The tilt motor of a small camera ball is clamped against the inside of its shell, and something behind the motor's ears has to take the two screws. That is this part.

Use the motor's shaft as the axis and its mounting face as z = 0, with the body toward minus z. The can is 20 mm in diameter and 17 mm long, centred at y -7 mm. Two ears, 0.8 mm thick, have their holes at x ±12.5, y -7 mm. A terminal block, 9 mm wide, sticks out 2.2 mm from the can on its minus y side, from z -3 to -15 mm.

The screws are 2 x 8 mm tapping screws. They come from outside, through 1.7 mm of shell and then the ears. The part is slipped on from behind the motor, by hand. Motor torque is 25 mN m at most. We need 60,000 a year, indoors.

The ears are only 0.8 mm thick, too thin for a tapping thread, and loose nuts are awkward inside a ball. I join two threaded bosses with an arch, so a worker places one piece.

After shell and ears, 8 - 1.7 - 0.8 = 5.5 mm of screw is left. The bosses are 6 mm deep with 1.6 mm pilot holes that run right through. The load is small: 25 mN m over the 25 mm between screws is 1 N each.

The arch is a half ring, 2.2 mm thick, lying 0.15 mm off the can. It goes round the shaft's side and leaves the other side open, so the part slides on past the terminal block.

It is moulded in ABS, which takes tapping screws well. The face toward the ears is flat and serves as the mould's parting plane. The bosses taper away from it, so no slides are needed.

The model, in CadQuery:

```python
"""Motor holder. Sits behind the tilt motor's ears and takes its screws"""

import cadquery as cq

GAP = 0.15
BOSS_D = 4.2
PILOT_D = 1.6
STEP_D = 20
STEP_OFFSET = 7
STEP_EARS = 25
EAR_T = 0.8
EARS = [(s * STEP_EARS / 2, -STEP_OFFSET) for s in (1, -1)]

outer = STEP_D / 2 + 1.7
inner = STEP_D / 2 + GAP

bridge = (
    cq.Workplane("XY", origin=(0, -STEP_OFFSET, -EAR_T))
    .moveTo(outer, 0)
    .threePointArc((0, outer), (-outer, 0))
    .lineTo(-inner, 0)
    .threePointArc((0, inner), (inner, 0))
    .close()
    .extrude(-2.2)
)

bosses = (
    cq.Workplane("XY", origin=(0, 0, -EAR_T - 6))
    .pushPoints(EARS)
    .circle(BOSS_D / 2)
    .extrude(6, taper=-1.5)
)

pilots = cq.Workplane("XY").pushPoints(EARS).circle(PILOT_D / 2).extrude(-8)

holder = bridge.union(bosses).cut(pilots)

result = holder
```
